This cover behind a joint's motor holds the rotor's rear bearing and carries the drive board and brake. Heights count from its seat in the housing.

- Housing: bore 110.2 mm below the seat, 143 mm above; M3 threads on Ø120 mm at 40°, 112°, 235° and 315°.
- Bearing 32 x 7 mm, underside at −4.9 mm, free to slide. A wave spring above it, 31.5 x 25 mm and 1.2 mm high, pushes with 210 N.
- Motor winding: top at −2.7 mm.
- M3 posts on Ø100 mm at 90°, 210°, 330°, and on Ø120 mm at 70°, 150°, 210°, 290°.
- Brake solenoid: Ø10.9 mm, sunk 6 mm, 23 mm out at 135°; side force 204 N. Its two M2 screws are 28 mm out along the same line, 9 mm to each side of it.
- A 4.4 mm motor lead with its plug fitted rises 50.5 mm out at 218°. Board pins project 47 mm out at 255°.
- The board sheds heat into this part.

Bearing seat and housing pilot must share one axis, so both are turned in one chucking. Aluminium also takes the board's heat to the housing.

The seat is bored Ø32.01 mm, so the bearing's outer ring can slide. It is 8.2 mm deep: 7 for the bearing and 1.2 for the spring. A 1 mm lip above holds the spring, and that stack puts the top face at 4.3 mm. The disc reaches only 2 mm into the housing's bore, which keeps it 0.7 mm off the winding.

The solenoid sits in an 11 mm hole. Its wall takes the 204 N of braking, so the two small M2 screws only hold the solenoid down.

The motor's lead comes with its plug on, which would not pass a drilled hole. Its 5.6 mm slot is therefore open to the rim. A second slot clears the board's pins. The post holes are tapped right through.

The part in build123d (millimetres):

```python
"""Large rear carrier. The rear rotor bearing floats in it, against a wave spring; board, brake and posts stand on it. Its seat in the housing is at z = 40.1."""

import math
from types import SimpleNamespace as Sizes
from build123d import *

UPPER_OFFSET = 176
CLEAR = {2: 2.4, 3: 3.4, 4: 4.5, 5: 5.5, 6: 6.6, 8: 9}
WALL = 3.5
BAND_THICK = 1.5
SLIP = 0.03  # clearance on the radius at pilots
ROTOR_BEARING = Sizes(bore=20, od=32, width=7)  # 6804
WAVE_SPRING = Sizes(od=31.5, bore=25, thick=0.8, fitted=1.2, free=2.5, waves=3, presses=0.15)  # preloads both rotor bearings with 210 N
TUBE_BEARING = Sizes(od=14, flange=16, thick=1, play=0.06)  # in the encoder board, where the tube turns at the output's speed
STAR = Sizes(tip=23.5, root=17, teeth=3, width=5, thick=2, height=6.9)  # height: over the rear carrier
FRICTION_RING = Sizes(od=32, thick=1)
CODE_DISC = Sizes(od=30, thick=3.5, track=11.2, chip=1, gap=0.4, screws=(135, 225), screw_z=1.5, screw_length=8)  # the output encoder: two magnetic tracks on a steel hub
CODE_DISC.boss = CODE_DISC.chip + CODE_DISC.gap - TUBE_BEARING.thick
BRAKE_AT = 135
PHASES_AT = 255
LEAD_SLOT = 5.6
PLATE_POSTS, CARRIER_SCREWS = (90, 210, 330), (40, 112, 235, 315)
BOARD = 1.6
BOARD_SPACER = 2
SOLENOID = Sizes(r=23, d=11, height=6, sunk=6, lugs=(28, 9), pin=4, guide=4, armature=(7, 4), stroke=2.5, clear=0.4)  # stands under the star wheel


def module(**given):
    """One joint size, with the heights of its stack worked out from the output face upward."""
    s = Sizes(**given)
    s.face = -s.out
    s.groove = s.r - BAND_THICK
    s.spigot = s.groove - s.socket_wall
    s.inner = s.r - WALL
    s.bore = s.motor.od / 2  # carries bearing case, front carrier and stator
    s.bearing_z = s.face + s.clamp
    s.shoulder = s.bearing_z + s.bearing.width + s.m + 1
    s.cup_z = s.bearing_z + s.bearing.width + s.hub_collar
    s.spline_z = s.cup_z + s.gear.cup
    s.front_z = s.spline_z + s.gear.width
    s.stack_z = s.front_z + s.front_plate + s.winding_gap + s.motor.ends
    s.stack_top = s.stack_z + s.motor.stack
    s.step = s.bore - s.motor.rim + 0.4
    s.rear_bearing_z = s.stack_top + s.motor.ends - 2.2
    s.rear_z = s.stack_top + s.motor.ends + 2.7
    s.deck = s.rear_bearing_z + ROTOR_BEARING.width + WAVE_SPRING.fitted + 1  # top of the rear carrier
    s.board_top = s.deck + BOARD_SPACER + BOARD
    s.star_z = s.deck + STAR.height
    s.nut_z = s.star_z + STAR.thick + FRICTION_RING.thick + (s.spring.count - 1) * s.spring.thick + s.spring.fitted
    s.plate_z = s.board_top + s.plate_post
    s.disc_z = s.plate_z - BOARD - CODE_DISC.chip - CODE_DISC.gap - CODE_DISC.thick
    s.tube_z, s.hub_top, s.tube_top = s.bearing_z + 5, s.cup_z + 3, s.plate_z + 0.3
    return s


LARGE = module(
    name="Large", r=75, out=80.7, band=13, rim=81, lid_top=88, lid_edge=13, socket_wall=4.5, seam=(12, 5, 12), drive=(280, 390, 120),
    lid_screws={70: 35, 150: 30, 210: 30, 290: 35}, lid_screw_r=60, carrier_r=66, carrier_screw_r=60, post_r=50, board_r=62, lead_r=47, lead_pitch=6.5, plate_post=20,
    m=5, clamp=8.5, clamp_r=65, clamp_screw=35, hub_collar=7.3, hub_lip=5, flange=(31, 8, 30), web=6, front_plate=5, winding_gap=5.5, stack_pin=24,
    spline_screw=("ISO4762", 30, 12), cup_screw=(8, 25), spring=Sizes(count=2, thick=0.8, free=1.85, fitted=1.25, newtons=630),
    bearing=Sizes(bore=80, od=120, width=16, pitch=99, roller=6.1, kn=42.1, grams=(402, 298)), seal=Sizes(bore=95, od=105, width=6),
    gear=Sizes(size=32, od=110, width=14, pcd=100, pd=81.28, cup=23.8, boss=52, bore=26, boss_pcd=40, boss_height=7, rated=178, average=281, peak=433, shock=841, grams=(445, 178, 267)),
    motor=Sizes(od=115, stack=25, ends=6.5, gap_d=87, bore=72, rim=2.8, slots=24, poles=28, torque=(4.5, 12), per_amp=0.2, amps=28, rpm=2100, grams=(560, 350, 380)),
    lead=Sizes(d=4.4, plug=30, notch=(52.5, 219.5), way=((50.5, 218), (56, 218))))
LARGE.branch = UPPER_OFFSET - LARGE.out


def polar(r, degrees):
    return r * math.cos(math.radians(degrees)), r * math.sin(math.radians(degrees))


def outline(*corners):
    """A face through corners (u, v); a third number chamfers that corner."""
    points = []
    for before, here, after in zip(corners[-1:] + corners[:-1], corners, corners[1:] + corners[:1]):
        p = Vector(here[:2])
        points += [p + (Vector(q[:2]) - p).normalized() * here[2] for q in (before, after)] if len(here) > 2 else [p]
    face = Face(Wire.make_polygon(points))
    return face if face.normal_at().Z > 0 else Face(Wire.make_polygon(points[::-1]))


def half_section(*corners):
    """The sketch (radius, z) of a turned piece."""
    return Plane.XZ * outline(*corners)


def circle_of(r, z, angles, start=0):
    """Places on a circle, facing +z: at the given angles, or so many evenly spaced."""
    angles = [start + 360 * k / angles for k in range(angles)] if isinstance(angles, int) else angles
    return [Rot(0, 0, a) * Pos(r, 0, z) for a in angles]


def hole_form(*steps):
    """A hole that goes down from z = 0 through steps (diameter, depth)."""
    end = [(0, -steps[-1][1])] if steps[-1][0] else []
    return Solid.revolve(half_section((0, -steps[0][1]), *[(d / 2, -z) for d, z in steps], *end), 360, Axis.Z)


def plain(d, depth):
    return hole_form((d, 0), (d, depth))


def holes(form, places):
    with Locations(*places):
        add(form, mode=Mode.SUBTRACT)


def phase_place(s, z):
    return Rot(0, 0, PHASES_AT) * Pos(s.lead_r, 0, z)


def solenoid_screws(z):
    return [Pos(SOLENOID.lugs[0], side * SOLENOID.lugs[1], z) for side in (1, -1)]


def lead_notch(s, end, width):
    """The way for the motor's lead, from its end (radius, angle). It is open to the rim, because the lead comes with its plug."""
    with BuildSketch() as notch:
        SlotCenterPoint(polar(s.r, end[1]), polar(*end), width)
    return notch.sketch


s = LARGE

seat, lip, low, notch = ROTOR_BEARING.od / 2 + 0.005, WAVE_SPRING.bore / 2, s.rear_z - 2, lead_notch(s, s.lead.way[0], LEAD_SLOT)
with BuildPart() as carrier:
    revolve(half_section((seat, s.rear_bearing_z, 0.4), (seat + 3, s.rear_bearing_z), (seat + 3, low), (s.step - SLIP, low, 0.4), (s.step - SLIP, s.rear_z), (s.carrier_r, s.rear_z),
                         (s.carrier_r, s.deck), (lip, s.deck), (lip, s.deck - 1), (seat, s.deck - 1)), Axis.Z)
    holes(plain(CLEAR[3], s.deck - s.rear_z), circle_of(s.carrier_screw_r, s.deck, CARRIER_SCREWS))
    holes(plain(3, 8), circle_of(s.post_r, s.deck, PLATE_POSTS) + circle_of(s.lid_screw_r, s.deck, list(s.lid_screws)))
    holes(plain(2, 8), [Rot(0, 0, BRAKE_AT) * p for p in solenoid_screws(s.deck)])
    with BuildSketch(Plane.XY.offset(s.deck)):
        add(notch)
        with Locations(phase_place(s, 0)):  # clears the pins of the motor's header
            SlotCenterToCenter(2 * s.lead_pitch, LEAD_SLOT, rotation=90)
        with Locations(polar(SOLENOID.r, BRAKE_AT)):  # the solenoid's seat takes the braking force
            Circle(SOLENOID.d / 2)
    extrude(amount=low - 0.5 - s.deck, mode=Mode.SUBTRACT)

result = carrier.part
```
